We need the short legs that hold up the deck of a small indoor robot's welded chassis. Take the top face of the lower cross tube as zero. The underside of the upper cross tube lies 127 mm above it. Both tubes are 25 mm square with 2 mm walls, run the same way and lie in one vertical plane. The leg's axis stands 222 mm from the robot's middle; the upper tube ends at 243 mm.

The whole chassis is powder coated and baked once it is together. Worst case, with a child leaning on the figure, one leg carries 300 N down and 50 N sideways at its top. The deck's height and level depend on these legs. Make 40 a year.

The leg fills a 127 mm gap between two 25 mm tubes, so I use the same S235 tube, 25 x 25 x 2, sawn square to 127 mm. Its faces then lie flush with its neighbours', and one stock size serves the frame.

Strength doesn't decide the section. The wall area is 177 mm², so 300 N gives 1.7 MPa. Taken as a plain cantilever, 50 N x 127 mm over 1,230 mm³ adds 5 MPa.

Welding all round closes both ends against the cross tubes' walls. Trapped air would then blow through the last of the weld and swell again in the coating oven. A 4 mm vent in one wall, at mid-height, lets it out. The leg needs no other feature; the weld jig sets its place, and equal saw lengths keep the deck level.

The model, in build123d:

```python
"""Upright. z = 0 is its mid-height, 63.5 mm above the lower cross tube's top face; the heights in the constants count from the floor."""

from build123d import *

WALL = 4
BASE_TOP = 288
TUBE = 25
TUBE_WALL = 2
PLATE_T = 5
SHEET_T = 2
CASTOR_H = 100
LOWER_Z = CASTOR_H + PLATE_T + TUBE / 2
DECK_Z = BASE_TOP - WALL
UPPER_Z = DECK_Z - SHEET_T - TUBE / 2
VENT_D = 4
PLAN = Plane.XY
SIDE = Plane.YZ


def rect(w, h, r=0, at=(0, 0)):
    with BuildSketch() as sketch:
        with Locations(at):
            RectangleRounded(w, h, r) if r else Rectangle(w, h)
    return sketch.sketch


def discs(d, points=((0, 0),)):
    with BuildSketch() as sketch:
        with Locations(*points):
            Circle(d / 2)
    return sketch.sketch


def pad(plane, sketch, start, end, mode=Mode.ADD):
    extrude(plane.offset(start) * sketch, amount=end - start, dir=plane.z_dir, mode=mode)


def cut(plane, sketch, start, end):
    pad(plane, sketch, start, end, Mode.SUBTRACT)


def square_tube(plane, length):
    pad(plane, rect(TUBE, TUBE, TUBE_WALL + 1), -length / 2, length / 2)
    cut(plane, rect(TUBE - 2 * TUBE_WALL, TUBE - 2 * TUBE_WALL, 1), -length / 2, length / 2)


with BuildPart() as tube:
    square_tube(PLAN, UPPER_Z - LOWER_Z - TUBE)
    cut(SIDE, discs(VENT_D), 0, TUBE)

result = tube.part
```
